Design the inner section of a drone's arm, between the hub and the fold hinge. Distances are from the craft's centre along the arm.

- The hub's two halves close on it from above and below, from 67 to 137 mm, with vertical M4 bolts at 82 and 120 mm.
- The hinge takes its outer end from 266 to 308 mm, with a horizontal M4 cross bolt at 275 mm and a 4 mm blind rivet from one side at 297 mm.
- Both neighbours are moulded to suit your section, as long as it stays within a 36 mm circle.
- A 9 mm cable bundle with a 16 × 8 mm plug must pass through.

The proof load is 165 N upward at the motor, 702 mm out. The motor has to stay upright without relying on the bolts. An antenna base and a radio mount on top of two of the stubs. Outdoor use; 3,600 a year.

The part is a straight beam with a wire way, so a hollow section cut to length does the job. I use an eight-sided 6063-T6 extrusion, 32 mm across flats with a 1.8 mm wall, sawn to 241 mm. The flats key it in hub and hinge, so the motor can't roll, and give the antenna base and radio a level seat. It measures 34.6 mm over the corners, inside the 36 mm circle, and the 28.4 mm bore passes the plug beside the bolts.

The worst section is the outer hub bolt at 120 mm. There 165 N × 0.582 m = 96 N m, and with the 4.2 mm hole taken out of the top and bottom flats the stress is about 84 MPa, roughly half of yield.

Two vertical holes and one horizontal hole go right through for the M4 bolts. The rivet hole pierces only one wall, since a blind rivet sets from outside. All are drilled in a jig, and the stub is anodised against weather.

CAD program (CadQuery, mm):

```python
"""Arm stub. The solid's x counts from its inner end, which lies 67 mm from the craft's centre.
HINGE_BOLT_X and HINGE_RIVET_X count from the fold, at FOLD_X from the craft's centre."""

import math
import cadquery as cq

STUB_BOLTS = (82, 120)
STUB_FLATS, STUB_WALL, STUB_START, STUB_END = 32, 1.8, 67, 308
FOLD_X = 322
HINGE_BOLT_X = -47
HINGE_RIVET_X = -25


def sin(angle):
    return math.sin(math.radians(angle))


def cos(angle):
    return math.cos(math.radians(angle))


def polar(radius, angle):
    return (radius * cos(angle), radius * sin(angle))


def regular(flats, sides, turn=0):
    return [polar(flats / 2 / cos(180 / sides), turn + (k + 0.5) * 360 / sides) for k in range(sides)]


stub = (
    cq.Workplane("YZ")
    .polyline(regular(STUB_FLATS, 8)).close()
    .polyline(regular(STUB_FLATS - 2 * STUB_WALL, 8)).close()
    .extrude(STUB_END - STUB_START)
)
bolts = (
    cq.Workplane("XY")
    .pushPoints([(x - STUB_START, 0) for x in STUB_BOLTS])
    .circle(2.1)
    .extrude(STUB_FLATS, both=True)
)
hinge_bolt = (
    cq.Workplane("XZ")
    .center(FOLD_X + HINGE_BOLT_X - STUB_START, 0)
    .circle(2.1)
    .extrude(STUB_FLATS, both=True)
)
hinge_rivet = (
    cq.Workplane("XZ")
    .center(FOLD_X + HINGE_RIVET_X - STUB_START, 0)
    .circle(2.05)
    .extrude(STUB_FLATS)
)

result = stub.cut(bolts).cut(hinge_bolt).cut(hinge_rivet)
```
